- Keeps a spring-charging shaft from running back between the strokes of a hand lever.
- Datum: the shaft's axis, with its key at 0°; angles in the charging direction.
- Shaft 11.98 mm, key 4 mm wide.
- A toothed drive wheel sits beside it on the same shaft: 14 steps a turn, tips at 24 mm radius, roots at 20 mm, a step at 0°. Two of its teeth are missing, and there this piece must hold alone.
- One pawl, 4 mm thick with a tip of 1 mm radius, rides on both. It pivots 32 mm from the axis at −38° and catches at 21.3 mm radius.
- A 6 mm pin passes through both wheels at 15 mm radius, 62°.
- Back torque 5.5 N·m while charging.
- Axial room 2.2 mm between the drive wheel and a lever.
- 12,000 charges, greased; 3,000 a year.

Where the drive wheel has no teeth, the whole back torque rests on this wheel: 5.5 N·m / 21.3 mm = 258 N on one tooth. On 1.5 mm of width and a 1 mm pawl tip, that is a line pressure of about 2,500 MPa, which only a hardened face stands. Hence 16MnCr5, case-hardened 0.3 mm deep, which leaves a tough core of 0.9 mm.

It is 1.5 mm thick, so 0.7 mm stays free to the lever beside it.

All 14 teeth are there. Their radial faces run from 20 to 24 mm, in step with the drive wheel, so the pawl drops equally on both. Roots are rounded to 1.05 mm and tips to 0.5 mm.

The teeth are milled. The keyed bore and the pin's hole are ground after hardening, so that the two wheels line up.

CAD program (CadQuery, mm):

```python
"""Holding wheel."""

import math
import cadquery as cq


def polar(radius, angle):
    a = math.radians(angle)
    return radius * math.cos(a), radius * math.sin(a)


PRESS = {3: 2.98, 4: 3.98, 5: 4.98, 6: 5.98, 8: 7.98}  # reamed seats of pressed dowel pins
CAM_SHAFT_D = 12
KEYWAY = (4, CAM_SHAFT_D / 2 + 1.8)
RATCHET_BORE = 11.95
CHARGED = 318
STOP_PIN_R = 15
STOP_PIN_SET = 20
TEETH = 14
RATCHET_R = 24
RATCHET_ROOT = 20
HOLDING_T = 1.5  # the holding pawl's wheel, which has all its teeth


def from_axis(edge):
    c = edge.Center()
    return math.hypot(c.x, c.y)


STOP_PIN_AT = polar(STOP_PIN_R, STOP_PIN_SET - CHARGED)

teeth = [polar(r, k * 360 / TEETH) for k in range(TEETH) for r in (RATCHET_ROOT, RATCHET_R)]

# toothed blank, rounded at the tips and then at the roots
wheel = (
    cq.Workplane("XY")
    .polyline(teeth)
    .close()
    .extrude(HOLDING_T)
    .edges("|Z")
    .filter(lambda e: from_axis(e) > RATCHET_R - 0.01)
    .fillet(0.5)
    .edges("|Z")
    .filter(lambda e: from_axis(e) < RATCHET_ROOT + 0.01)
    .fillet(1.05)
)

# keyed bore and the stop pin's seat
result = (
    wheel.faces(">Z")
    .workplane(origin=(0, 0, 0))
    .circle(RATCHET_BORE / 2)
    .cutThruAll()
    .moveTo(KEYWAY[1] / 2, 0)
    .rect(KEYWAY[1], KEYWAY[0])
    .cutThruAll()
    .pushPoints([STOP_PIN_AT])
    .circle(PRESS[6] / 2)
    .cutThruAll()
)
```
